A lift cart needs at least 180 kg of ballast on its deck, in ten equal layers that one person can fit by hand; at 40 carts that makes 400 layers a year. The bay is 476 mm wide between side plates, and reaches from 3 mm to 265 mm measured from the rear panel's outer face; the layers may stand 205 mm high together. Two cable holes with rubber bushes, 30 mm across the flange, lie in the deck 219 mm to either side of the middle at 246 mm, and must stay open. A battery bed, one more steel plate 20 mm thick, lies on the top layer under the same screws; a battery tray stands on it and covers 204 mm to each side of the middle. The ballast must not shift when the cart crosses a floor joint, or rust in a cleanroom.

Steel is dense enough for this bay and costs far less than anything denser. Each layer is 20 mm of mild steel S235, 472 by 257 mm, and weighs about 18.6 kg, so ten give 186 kg and one person can lift each.

The plate is laser-cut, drilled in a jig and zinc-plated against rust. It keeps 2 mm from the side plates and the mast, and 3 mm from the rear panel, so it slides in from behind. The two front corners are notched to 17 mm from the centres of the cable holes, which clears the bushes by 2 mm.

Two 13.5 mm holes take long M12 screws that clamp the whole stack to the deck. They lie 220 mm from the middle, outside the battery tray, so their heads can be reached with the batteries in place.

CAD program (build123d, mm):

```python
"""Counterweight plate."""

from typing import NamedTuple
from build123d import *

DECK_TOP = 260
DECK_WAY = (219, 246)
MAST_HALF = 238
WEIGHT_HALF, WEIGHT_YS, WEIGHT_T, WEIGHTS = MAST_HALF - 2, (6, 263), 20, 10  # steel plates of the counterweight
WEIGHT_NOTCH = 17
WEIGHT_BOLT = (220, 110)
BED_TOP = DECK_TOP + (WEIGHTS + 1) * WEIGHT_T
CLEARANCE = {3: 3.4, 4: 4.5, 5: 5.5, 6: 6.6, 8: 9, 10: 11, 12: 13.5}
COUNTERBORE = {6: 11, 8: 15, 10: 18}
CAP = "ISO4762"
SUNK = "ISO10642"
SUNK_SEAT = 2.26
UP = (0, 0, 1)
RIGHT = (1, 0, 0)
FRONT = (0, 1, 0)
HANDS = (1, -1)  # right, left
HIGH = (Align.CENTER, Align.CENTER, Align.MAX)


def facing(point, way):
    """A place at the point whose z axis looks that way."""
    return Plane(point, x_dir=FRONT if way[0] else RIGHT, z_dir=way).location


WEIGHT_PLATES = [Pos(0, 0, DECK_TOP + k * WEIGHT_T) for k in range(WEIGHTS)]


class Screws(NamedTuple):
    """Screws of one job. A seat lies on the outer face with z looking out; grip is the way from there to the tapped piece.

    They go in with threadlocker.
    """
    kind: str
    d: int
    length: int
    grip: float
    seats: list
    sunk: float = 0


def seats(points, way, on=(Location(),)):
    return [place * facing(point, way) for place in on for point in points]


WEIGHT_SCREWS = Screws(CAP, 12, 240, BED_TOP - DECK_TOP, seats([(hand * WEIGHT_BOLT[0], WEIGHT_BOLT[1], BED_TOP) for hand in HANDS], UP))


def outline(*corners):
    """A face through corners (u, v) or (u, v, radius)."""
    with BuildSketch(mode=Mode.PRIVATE) as sketch:
        Polygon(*[corner[:2] for corner in corners], align=None)
        for u, v, radius in [corner for corner in corners if len(corner) == 3]:
            fillet(sketch.vertices().sort_by_distance((u, v, 0))[0], radius)
    return sketch.sketch


def mirrored(*corners):
    """The corners of a symmetric outline, from those of its right half."""
    return [*corners, *[(-corner[0], *corner[1:]) for corner in reversed(corners)]]


def local(home, places):
    """Places of the product as the piece at home sees them."""
    return [home.inverse() * place for place in places]


def drill(places, d, depth, lead_in=0):
    with Locations(*places):
        Cylinder(d / 2, depth, align=HIGH, mode=Mode.SUBTRACT)
        if lead_in:
            Cone(d / 2, d / 2 + lead_in, lead_in, align=HIGH, mode=Mode.SUBTRACT)


def countersink(places, d):
    with Locations(*places):
        Cone(d / 2, SUNK_SEAT * d / 2, (SUNK_SEAT - 1) * d / 2, align=HIGH, mode=Mode.SUBTRACT)


def clearance_holes(home, *jobs):
    """Through holes for these screws, countersunk or counterbored for their heads."""
    for job in jobs:
        places = local(home, job.seats)
        drill(places, CLEARANCE[job.d], job.grip)
        if job.kind == SUNK:
            countersink(places, job.d)
        if job.sunk:
            drill(places, COUNTERBORE[job.d], job.sunk)


def weight_outline(front):
    """Notched round the cable holes of the deck."""
    x, y = (at - WEIGHT_NOTCH for at in DECK_WAY)
    return outline(*mirrored((WEIGHT_HALF, WEIGHT_YS[0], 5), (WEIGHT_HALF, y, 5), (x, y, 10), (x, front, 5)))


with BuildPart() as plate:
    extrude(weight_outline(WEIGHT_YS[1]), WEIGHT_T, dir=UP)
    clearance_holes(WEIGHT_PLATES[0], WEIGHT_SCREWS)

result = plate.part
```
